- Closes a server's rear slot opening behind a low-profile PCIe card, holds the card and earths it.
- Datum: a point on the outer face, on the centreline, level with the card's connector edge. "Across" is positive towards the board's back.
- Board: 1.57 mm thick, back face 7.94 across, end 1.9 inward. Its two 3.2 mm holes are 9.4 inward, at heights 9.2 and 63.1. M3 × 4 screws enter from the parts side and must be removable.
- Nothing may stand over 2.67 mm behind the board.
- Chassis: 18.42 mm wide place; flange seat at height 68; screw 6.35 outward and −7.9 across, in a 4.42 mm open slot; tongue 10.2 mm wide, tip at −11.2.
- Air leaves here: at least 300 mm² open, no hole over 3.5 mm.
- Shipping shock puts 10 N on the upper board fixing, square to the board.
- 100,000 a year.

Everything here can come from one sheet, and 100,000 a year pays for a progressive die. I choose 0.86 mm mild steel, nickel plated so that it conducts to the chassis.

Two 6.5 mm wide tabs bend in under the board. The bare sheet would hold only 1.7 turns of M3, so each tab has a 1 mm collar drawn from it. Together they give 3.7 turns and stand 1.86 mm behind the board, inside the 2.67 mm limit. At the root of the bend, 10 N × 8.97 mm over a section modulus of 0.80 mm³ gives 112 MPa, which mild steel bears.

The vents are 72 hexagons, 2.55 mm across flats, opening 400 mm². Their 0.9 mm webs are just wider than the sheet is thick, which the punches need. With rounded corners each hole is 2.8 mm at its widest.

Lips 3.6 mm deep along both long edges stiffen the perforated face. Small reliefs at the ends of the lips and beside the tabs keep the bends from tearing.

The model, in CadQuery:

```python
"""Bracket."""

import cadquery as cq
import math

CARD_T = 1.57
SCREW_X = 7.5
SCREW_YS = (9.2, 63.1)
SHEET, BEND_R = 0.86, 0.5
BRACKET_L, BRACKET_W, BRACKET_X, FLANGE_Y = 79.2, 18.42, -1.9, 68
CARD_FACE = 2.84  # from the bracket's edge to the board's parts side
TONGUE_W, TONGUE_L, TONGUE_R, KINK_L, KINK = 10.2, 7.7, 1.3, 4, 5
FLANGE_L, FLANGE_SHIFT, FLANGE_STEP, FLANGE_R = 11.84, 3.17, 1, 1.5
NOTCH_W, NOTCH_OUT, NOTCH_X = 4.42, 6.35, -7.9
DIMPLE_X, DIMPLE_OUT, DIMPLE_D, DIMPLE_H = 3, 8.9, 0.9, 0.3
LIP_H, LIP_R, TOP_LIP = 3.6, 0.8, (7.6, 62.2)
RELIEF_W, RELIEF_DEPTH = 1.2, 0.45
TAB_W, TAB_END, TAB_R, THREAD, COLLAR_H = 6.5, 3.4, 2, 3, 1
VENT_AF, VENT_R, VENT_PITCH, VENT_ROW_PITCH, VENT_ROWS, VENT_COUNT, VENT_FIRST = 2.55, 0.45, 3.45, 3, 4, 18, 1.8
TIP_Y = FLANGE_Y - BRACKET_L
SHOULDER_Y = TIP_Y + TONGUE_L + (BRACKET_W - TONGUE_W) / 2
LIP_ROOT = BRACKET_W / 2 - SHEET - BEND_R
TAB_ROOT = BRACKET_W / 2 - CARD_FACE + CARD_T - BEND_R
TAB_HOLE = SCREW_X - BRACKET_X - SHEET - BEND_R
LOW_LIP = (SCREW_YS[0] + TAB_W / 2 + RELIEF_W, SCREW_YS[1] - TAB_W / 2 - RELIEF_W)
VENTS = [((row - (VENT_ROWS - 1) / 2) * VENT_ROW_PITCH, VENT_FIRST + (k + row % 2 / 2) * VENT_PITCH)
         for row in range(VENT_ROWS) for k in range(VENT_COUNT)]


def rounded(corners):
    """A face from its corners, each (x, y) or (x, y, radius)."""
    points = [c[:2] for c in corners]
    sketch = cq.Sketch().polygon(points + points[:1])
    for x, y, radius in (c for c in corners if len(c) == 3):
        sketch = sketch.vertices(cq.selectors.NearestToPointSelector((x, y, 0))).fillet(radius).reset()
    return sketch


def face_corners():
    """The bracket's flat middle, as far as the roots of its bends."""
    edge, tongue, r = BRACKET_W / 2, TONGUE_W / 2, SHEET / 2
    low, high, top = TAB_ROOT - RELIEF_DEPTH, RELIEF_DEPTH - LIP_ROOT, FLANGE_Y - BEND_R
    (a, b), (c, d) = [(y - TAB_W / 2, y + TAB_W / 2) for y in SCREW_YS]
    e, f = TOP_LIP
    taper = [(tongue, TIP_Y + KINK_L), (tongue, TIP_Y + TONGUE_L, r), (edge, SHOULDER_Y)]
    return taper + [
        (edge, a - RELIEF_W), (low, a - RELIEF_W, r), (low, a, r), (TAB_ROOT, a), (TAB_ROOT, b),
        (low, b, r), (low, LOW_LIP[0], r), (LIP_ROOT, LOW_LIP[0]), (LIP_ROOT, LOW_LIP[1]), (low, LOW_LIP[1], r),
        (low, c, r), (TAB_ROOT, c), (TAB_ROOT, d), (edge - FLANGE_SHIFT, d, r), (edge - FLANGE_SHIFT, top), (-edge, top),
        (-edge, f + RELIEF_W, r), (high, f + RELIEF_W, r), (high, f, r), (-LIP_ROOT, f), (-LIP_ROOT, e),
        (high, e, r), (high, e - RELIEF_W, r), (-edge, e - RELIEF_W)] + [(-x, *rest) for x, *rest in reversed(taper)]


def leaves():
    """What is bent from the face: name -> (root with y outward, angle, corners beyond the bend)."""
    def strip(width, length, r):
        return [(width / 2, 0), (width / 2, length, r), (-width / 2, length, r), (-width / 2, 0)]

    def root(x, y, turn):
        return cq.Location((x, y, 0), (0, 0, 1), turn)

    edge, lip, r = BRACKET_W / 2, LIP_H - SHEET - BEND_R, SHEET / 2
    near, far = edge - FLANGE_SHIFT, -edge - FLANGE_SHIFT
    end, step, a, b = (out - BEND_R for out in (FLANGE_L, FLANGE_STEP, NOTCH_OUT - NOTCH_W / 2, NOTCH_OUT + NOTCH_W / 2))
    floor, round_end = NOTCH_X + NOTCH_W / 2, NOTCH_W / 2 - 0.01
    flange = [(near, 0), (near, end, FLANGE_R), (far, end, FLANGE_R), (far, b, r), (floor, b, round_end), (floor, a, round_end),
              (far, a, FLANGE_R), (far, step, FLANGE_R), (-edge, step, r), (-edge, 0)]
    tab = strip(TAB_W, TAB_HOLE + TAB_END, TAB_R)
    return {
        "tip": (root(0, TIP_Y + KINK_L, 180), -KINK,
                strip(TONGUE_W, KINK_L - math.radians(KINK) * (BEND_R + SHEET), TONGUE_R)),
        "tab 1": (root(TAB_ROOT, SCREW_YS[0], -90), 90, tab),
        "low lip": (root(LIP_ROOT, sum(LOW_LIP) / 2, -90), 90, strip(LOW_LIP[1] - LOW_LIP[0], lip, LIP_R)),
        "tab 2": (root(TAB_ROOT, SCREW_YS[1], -90), 90, tab),
        "flange": (root(0, FLANGE_Y - BEND_R, 0), -90, flange),
        "top lip": (root(-LIP_ROOT, sum(TOP_LIP) / 2, 90), 90, strip(TOP_LIP[1] - TOP_LIP[0], lip, LIP_R)),
    }


def tilt(angle):
    """A turn about x."""
    return cq.Location((0, 0, 0), (1, 0, 0), angle)


bracket = cq.Workplane("XY").placeSketch(rounded(face_corners())).extrude(SHEET)

planes = {}
for name, (root, angle, corners) in leaves().items():
    centre = SHEET + BEND_R if angle > 0 else -BEND_R
    bend = (
        cq.Workplane(cq.Plane(root * tilt(90)))
        .moveTo(corners[-1][0], 0)
        .rect(corners[0][0] - corners[-1][0], SHEET, centered=False)
        .revolve(abs(angle), (0, centre, 0), (angle, centre, 0))
    )
    planes[name] = cq.Plane(root * cq.Location((0, 0, centre)) * tilt(angle) * cq.Location((0, 0, -centre)))
    leaf = cq.Workplane(planes[name]).placeSketch(rounded(corners)).extrude(SHEET)
    bracket = bracket.union(bend).union(leaf)

for name in ("tab 1", "tab 2"):  # tapped collars
    base = cq.Workplane(planes[name]).workplane(offset=-COLLAR_H).center(0, TAB_HOLE)
    bracket = bracket.union(base.circle((THREAD + SHEET) / 2).extrude(COLLAR_H))
    bracket = bracket.cut(base.circle(THREAD / 2).extrude(COLLAR_H + SHEET))

# dimple in the flange
dimple = cq.Solid.makeCone(DIMPLE_D / 2 + DIMPLE_H, DIMPLE_D / 2, DIMPLE_H)
flange = planes["flange"].location
bracket = bracket.union(dimple.moved(flange * cq.Location((DIMPLE_X, DIMPLE_OUT - BEND_R, SHEET))))
bracket = bracket.cut(dimple.moved(flange * cq.Location((DIMPLE_X, DIMPLE_OUT - BEND_R, 0))))

vent = (
    cq.Workplane("XY")
    .polygon(6, VENT_AF / math.cos(math.radians(30)))
    .extrude(SHEET)
    .edges("|Z")
    .fillet(VENT_R)
    .val()
)
bracket = bracket.cut(cq.Workplane("XY").pushPoints(VENTS).eachpoint(lambda loc: vent.moved(loc)))

result = bracket
```
